In a robot's wrist, a belt pulley outside the gear case drives a bevel gear inside it. This part joins the two. Positions run from the inner end of the gear's hub toward the pulley.

- Bevel gear: 8 mm bore, from 0 to 11, followed by a 0.5 mm shim.
- Two ball bearings, 8 x 22 x 7, from 11.5 to 18.5 and from 22.5 to 29.5.
- Between them a lip seal for a 10 mm shaft, 3 wide. Grease on the gear's side must not reach the belt.
- Pulley: 8 mm bore, from 29.5 to 38.35, where its end screw's washer bears.
- Gear and pulley both have keyways for 2 x 2 x 6 keys.
- Torque up to 1.9 N m in both directions, at up to 5,830 rpm.
- The gear's position along the axis sets its tooth play, so it must not creep.
- One per robot, 400 a year.

Everything on this shaft is clamped into one stack so that the bevel gear cannot creep. A collar in the middle, 9.96 mm across and 4 mm long, separates the bearings' inner rings and is also the running surface for the lip seal. It is polished for that.

From each end an M3 screw with a washer draws gear or pulley, and the bearing behind it, against the collar. The shaft is 37.95 mm long and ends 0.2 mm short on both sides, so the washers press on the hubs and not on the shaft.

The rest is 7.98 mm across, a slip fit for the 8 mm bores. At the weakest place a keyway 1.2 mm deep lies over the M3 thread. Taken as a 6.8 mm round with a 3 mm hole, it sees about 32 MPa of shear. The key presses on the shaft with 475 N / (4 x 1.2 mm) = 99 MPa.

Quenched and tempered 42CrMo4 carries both easily. The shaft is turned, then its keyways are milled.

The part in CadQuery (millimetres):

```python
"""Cross shaft. z runs toward the pulley; the inner end of the gear's hub, the brief's 0, is at z = 42."""

import cadquery as cq

FIT = 0.04  # comes off the collar, and half of it off the 8 mm seats
LEAD_IN = 0.5
PITCH = {3: 0.5}
KEY_DEPTH = 1.2  # DIN 6885: in the shaft
GEAR_MODULE = 1
J6_WHEEL, J6_PINION = 32, 34  # teeth
MITRE_BACK = 20
MITRE_L = 11
PULLEY_FACE = 10.3
PULLEY_FLANGE = 1.2
PULLEY_RECESS = 4.5
SMALL_BEARING = (8, 16, 5)
CROSS_BEARING = (8, 22, 7)
CROSS_SEAL = (10, 17, 3)
MITRE_SHIM = 0.5
SMALL_KEY = (2, 6)
END_GAP = 0.2  # a shaft ends this far short of the hub that its end screw clamps
BELT_X = 78.5
LEG_FACE = 53.5
TRUNNION_END = 71.5

LEG_X = GEAR_MODULE * (J6_WHEEL + J6_PINION) / 2
TRUNNION_PILOT = (29, 3)
CROSS_BEARINGS = (LEG_X + MITRE_BACK + MITRE_SHIM, TRUNNION_END - CROSS_BEARING[2])
CROSS_COLLAR = (CROSS_BEARINGS[0] + CROSS_BEARING[2], CROSS_BEARINGS[1])
TRUNNION_START = LEG_FACE - TRUNNION_PILOT[1]

PULLEY_END = BELT_X + PULLEY_FACE / 2 + PULLEY_FLANGE
PULLEY_FLOOR = PULLEY_END - PULLEY_RECESS
SHAFT_D = SMALL_BEARING[0] - FIT / 2
CROSS_HEAD = LEG_X + MITRE_BACK - MITRE_L
CROSS_KEYS = (TRUNNION_START - SMALL_KEY[1] / 2 - LEAD_IN, (TRUNNION_END + PULLEY_FLOOR) / 2)
SHAFT_ENDS = (CROSS_HEAD + END_GAP, PULLEY_FLOOR - END_GAP)
EDGE = 0.3
SCREW_D, SCREW_DEPTH = 3, 8


def chamfered_round(d, start, end):
    return (
        cq.Workplane("XY", origin=(0, 0, start))
        .circle(d / 2)
        .extrude(end - start)
        .faces("|Z")
        .edges()
        .chamfer(EDGE)
    )


shaft = chamfered_round(SHAFT_D, *SHAFT_ENDS).union(chamfered_round(CROSS_SEAL[0] - FIT, *CROSS_COLLAR))

# DIN 6885, form A, on +x.
wide, long = SMALL_KEY
keyways = (
    cq.Workplane("YZ", origin=(SMALL_BEARING[0] / 2 - KEY_DEPTH, 0, 0))
    .pushPoints([(0, z) for z in CROSS_KEYS])
    .slot2D(long, wide, 90)
    .extrude(wide)
)
shaft = shaft.cut(keyways)

# end screws: the thread at its full diameter, then the rest of the tapping drill
pitch = PITCH[SCREW_D]
for end in (">Z", "<Z"):
    shaft = (
        shaft.faces(end)
        .workplane(origin=(0, 0, 0))
        .cboreHole(SCREW_D - pitch, SCREW_D, SCREW_DEPTH, SCREW_DEPTH + 2.5 * pitch)
    )

result = shaft
```
